The yoke is the body of a four-pole DC motor: it carries the magnets, returns their flux and joins the two end shields.

Taking the front end as datum, the shields' seating faces are 124 mm apart. Each shield enters by 6 mm with a register 99.94 mm across. Four magnets with an outer radius of 49.95 mm lie between 30 and 95 mm, and each gives 1 mWb. The armature runs only 0.6 mm inside them, so magnets and shields must share one centre. The rear shield has a notch at the bottom for a 3 mm pin, 3.5 mm from the yoke's rear end, which sets the brushes to the magnets.

Two long bolts inside squeeze the yoke between the shields. The machine leaves 120 mm across. It works under a guard. 4,000 are needed each year.

Flux has to pass through the wall, so it must be magnetic steel, and a plain ring needs no tooling. I saw it from 108 x 5 mm tube in S235.

The tube's own bore is not true enough for a 0.6 mm air gap. One cut from end to end opens it to 100 mm, and the magnets and both shield registers locate in that same bore. The registers then have 0.06 mm of play.

This leaves a 4 mm wall. Each magnet's flux splits in two, so the wall carries 0.5 mWb. Over the magnets' 65 mm length that is 0.0005 / (0.004 x 0.065) = 1.9 T, and less in fact, because flux also spreads into the longer ends. A 3 mm wall would start from 2.6 T and saturate.

The ends are faced to 124 mm with 0.4 mm chamfers. One reamed 3 mm hole takes the index pin.

The model, in CadQuery:

```python
"""Yoke."""

import cadquery as cq

YOKE_D = 108
YOKE_BORE = 100
YOKE_L = 124
INDEX_D, INDEX_L, INDEX_Z = 3, 6, 3.5  # a pin under the yoke sets the brushes to the magnets

YOKE_EDGE = 0.4

yoke = (
    cq.Workplane("XY")
    .circle(YOKE_D / 2)
    .circle(YOKE_BORE / 2)
    .extrude(YOKE_L)
    .faces("<Z or >Z")
    .edges()
    .chamfer(YOKE_EDGE)
)

index = (
    cq.Workplane("YZ", origin=(-YOKE_D / 2 - 1, 0, YOKE_L - INDEX_Z))
    .circle(INDEX_D / 2)
    .extrude(INDEX_L + 1)
)

result = yoke.cut(index)
```
